Ten piercing blades must be located and held against their backing in a punch tool. Heights count from the ring face under this part; X runs along the blades, Y along their row.

- Backing, 3 high: a tongue 22 x 69.4 mm, corners R2.3, and a 31 mm disc, both central.
- Blades at 7.2 mm pitch: body 20.98 x 2.98 mm, corners R1; round-ended head 22 x 4.6 x 2 mm, R0.3 at its root, standing on the backing. They must not rattle.
- Two 4 mm dowels, 5 high, 30 mm from the axis at 53 and 233 degrees from X.
- Four M8 screws at X ±26, Y ±12.5: heads 10.5 across, 4.5 high, 22 kN each, flush.
- Each blade pulls 2.97 kN, up to 300 times a minute.
- Room: 76.2 mm circle, height 14. Oil mist. 300 a year.

A solid disc, 75 mm across and 13.5 mm thick, leaves 9 mm under the screw heads. It is H13 at 52 HRC: turned, milled, hardened and ground flat. Only then are the head pockets milled to their final depth and the slots wire cut, so heat treatment can't move either.

The slots are 21 x 3 mm. Their R0.8 corners stay clear of the blades' R1, so the flats locate, over 8.2 mm. A step 0.3 mm deep in each mouth clears the fillet under the head. That leaves a bearing rim of about 20 mm² round each slot. The pull puts 2,970 / 20 = about 150 MPa on it. The screws add up to 4 x 22,000 / 10 / 20 = 440 MPa, if the ten heads take all their force and share it evenly. That makes 590 MPa, and H13 at 52 HRC yields at about 1,500 MPa.

The head pockets end 4.99 mm up, and the heads reach 5 mm. That 0.01 mm lets the screws clamp every blade. A wider pocket, 3.2 mm deep, clears tongue and disc.

One dowel hole is round and the other longer by 0.1 mm, so the spacing can't bind. A channel 25 mm wide and 2 mm deep crosses the back.

The model, in CadQuery:

```python
"""Retainer. The face that lies on the ring is z = 0."""

import math
import cadquery as cq

ROOT_R = 0.5  # fillets in channel, pocket, counterbores and dowel holes
BOSS_D = 31
BLADES, PITCH = 10, 7.2
BODY_L, BODY_T, BODY_R = 21, 3, 1
HEAD_L, HEAD_W, HEAD_H, HEAD_R = 22, 4.6, 2, 0.3  # a filleted shoulder all round
RETAINER_D, RETAINER_T, RETAINER_EDGE = 75, 13.5, 0.2
RIM_W, RIM_H = 1.4, 0.8  # chamfer
CHANNEL_W, CHANNEL_H = 25, 2  # across its back
GAP = 0.2  # in its pockets, round tongue, boss and heads
NIP = 0.01  # the heads stand this much proud in their pockets, so that the screws clamp the blades
WAY_R = 0.8  # corners of the blades' slots, which stay clear so that the flats locate
SCREW_X, SCREW_Y = 26, 12.5
SCREW_SEAT_D = 11.5
SCREW_HEAD_H = 4.5
SCREW_CLEAR = 8.4
PIN_D = 4
PIN_MOUTH = 0.3
DOWEL_R, DOWEL_ANGLE = 30, 53
DOWEL_FIT, DOWEL_DEPTH, DOWEL_FLOAT = 0.02, 7, 0.1  # the retainer's holes, of which one is long
TONGUE_L, TONGUE_H = (BLADES - 1) * PITCH + HEAD_W, 3


def polar(radius, degrees):
    return radius * math.cos(math.radians(degrees)), radius * math.sin(math.radians(degrees))


POCKET_H = TONGUE_H + HEAD_H - NIP
BLADE_AT = [(0, (i - (BLADES - 1) / 2) * PITCH) for i in range(BLADES)]
SCREW_AT = [(x, y) for x in (-SCREW_X, SCREW_X) for y in (-SCREW_Y, SCREW_Y)]
DOWEL_AT = [polar(radius, DOWEL_ANGLE) for radius in (-DOWEL_R, DOWEL_R)]


def circles(body, d):
    return body.edges("%CIRCLE").filter(lambda edge: math.isclose(edge.radius(), d / 2, abs_tol=1e-6))


r = RETAINER_D / 2
retainer = (
    cq.Workplane("XZ")
    .polyline(
        [
            (0, 0),
            (r - RETAINER_EDGE, 0),
            (r, RETAINER_EDGE),
            (r, RETAINER_T - RIM_H),
            (r - RIM_W, RETAINER_T),
            (0, RETAINER_T),
        ]
    )
    .close()
    .revolve(360, (0, 0, 0), (0, 1, 0))
)

channel = (
    cq.Workplane("XZ")
    .rect(CHANNEL_W, 2 * CHANNEL_H)
    .extrude(RETAINER_D, both=True)
    .edges("|Y")
    .fillet(ROOT_R)
)
retainer = retainer.cut(channel)

pocket = (
    cq.Workplane()
    .rect(HEAD_L + 2 * GAP, TONGUE_L + 2 * GAP)
    .extrude(TONGUE_H + GAP)
    .edges("|Z")
    .fillet(HEAD_W / 2 + GAP)
    .union(cq.Workplane().circle(BOSS_D / 2 + GAP).extrude(TONGUE_H + GAP))
    .faces(">Z")
    .edges()
    .fillet(ROOT_R)
)
retainer = retainer.cut(pocket)

heads = cq.Workplane().pushPoints(BLADE_AT).slot2D(HEAD_L + 2 * GAP, HEAD_W + 2 * GAP).extrude(POCKET_H)
retainer = retainer.cut(heads)

# The slots, and the steps in their mouths that clear the fillets of the heads
for more, radius, depth in ((0, WAY_R, RETAINER_T), (2 * HEAD_R, BODY_R + HEAD_R, POCKET_H + HEAD_R)):
    slots = (
        cq.Workplane()
        .pushPoints(BLADE_AT)
        .rect(BODY_L + more, BODY_T + more)
        .extrude(depth)
        .edges("|Z")
        .fillet(radius)
    )
    retainer = retainer.cut(slots)

retainer = (
    retainer.faces(">Z")
    .workplane(origin=(0, 0, 0))
    .pushPoints(SCREW_AT)
    .cboreHole(SCREW_CLEAR, SCREW_SEAT_D, SCREW_HEAD_H)
)
retainer = circles(retainer, SCREW_SEAT_D).edges("<Z").fillet(ROOT_R)

dowels = (
    cq.Workplane()
    .pushPoints(DOWEL_AT[:1])
    .circle((PIN_D + DOWEL_FIT) / 2)
    .pushPoints(DOWEL_AT[1:])
    .slot2D(DOWEL_FLOAT + PIN_D + DOWEL_FIT, PIN_D + DOWEL_FIT, DOWEL_ANGLE)
    .extrude(DOWEL_DEPTH)
    .faces(">Z")
    .edges()
    .fillet(ROOT_R)
)
retainer = retainer.cut(dowels)
retainer = circles(retainer, PIN_D + DOWEL_FIT).edges("<Z").chamfer(PIN_MOUTH)

result = retainer
```
